- Upper, outer half of a telescopic leg in a stand that carries a laboratory cabinet.
- Datum: the underside of the top rail, which closes the post's upper end.
- A 35 mm square leg slides in from below. It has 9 mm holes from front to rear at 40 mm pitch.
- Two M8 bolts hold it, 295 and 335 mm below the datum. Each has a washer 21 mm across and 4 mm thick at the rear, which must press on the leg itself and push it against the post's front wall. Pull: 9.4 kN each.
- At the highest setting the leg's top is 265 mm below the datum; at least 200 mm of leg must stay enclosed.
- With the bolts out, the floor member can come up to 550 mm below the datum. Leave 30 mm there for fingers.
- Two 40 mm square rails join one side, centred 100 and 450 mm below the datum.
- Loads: 2,600 N down, 60 Nm sideways at the bolts.
- Needed: 2,400 a year.

A 40 x 40 x 2 mm tube in S235 gives a 36 mm bore, 1 mm over the leg, and faces as wide as the rails that join it. It is precision tube with the inner seam scarfed, since a raised seam would use up the play.

Both bolts pass through 9 mm holes. In the rear wall these are opened to 22 mm, so that the 21 mm washer goes through and bears on the leg. With the leg against the front wall, the 4 mm washer still stands 1 mm proud of the post. The nut or bolt head on it therefore never lands on the post, and the whole pull goes into the clamp.

A length of 510 mm encloses 245 mm of leg at the highest setting and leaves 40 mm above the floor member with the bolts out. The tube is sawn and drilled in a jig. The mouth and holes are deburred inside, where the leg slides, and the post is powder coated after welding.

The part in CadQuery (millimetres):

```python
"""Post. Its mouth is at z = 0 and its upper end, the brief's datum, at z = 510; the rear is +Y."""

import cadquery as cq

TUBE = 40
WALL = 2
CORNER = 3  # outside radius
POST_L = 510
CLAMP_HOLE = 22  # in the post's rear wall; the clamp washer passes through it
LEG_HOLE = 9  # clearance for M8
STEP = 40  # bolt spacing and height step
BOLT_RISE = 175  # lower bolt above the post's mouth
POST_HOLES = (BOLT_RISE, BOLT_RISE + STEP)


def rounded_bar(width, height, radius, length):
    return cq.Workplane("XY").rect(width, height).extrude(length).edges("|Z").fillet(radius)


bolt_points = [(0, z) for z in POST_HOLES]

leg_holes = (
    cq.Workplane("XZ")
    .pushPoints(bolt_points)
    .circle(LEG_HOLE / 2)
    .extrude(TUBE, both=True)
)
clamp_holes = (
    cq.Workplane("XZ", origin=(0, TUBE / 2, 0))
    .pushPoints(bolt_points)
    .circle(CLAMP_HOLE / 2)
    .extrude(WALL)
)

post = (
    rounded_bar(TUBE, TUBE, CORNER, POST_L)
    .cut(rounded_bar(TUBE - 2 * WALL, TUBE - 2 * WALL, CORNER - WALL, POST_L))
    .cut(leg_holes)
    .cut(clamp_holes)
)

result = post
```
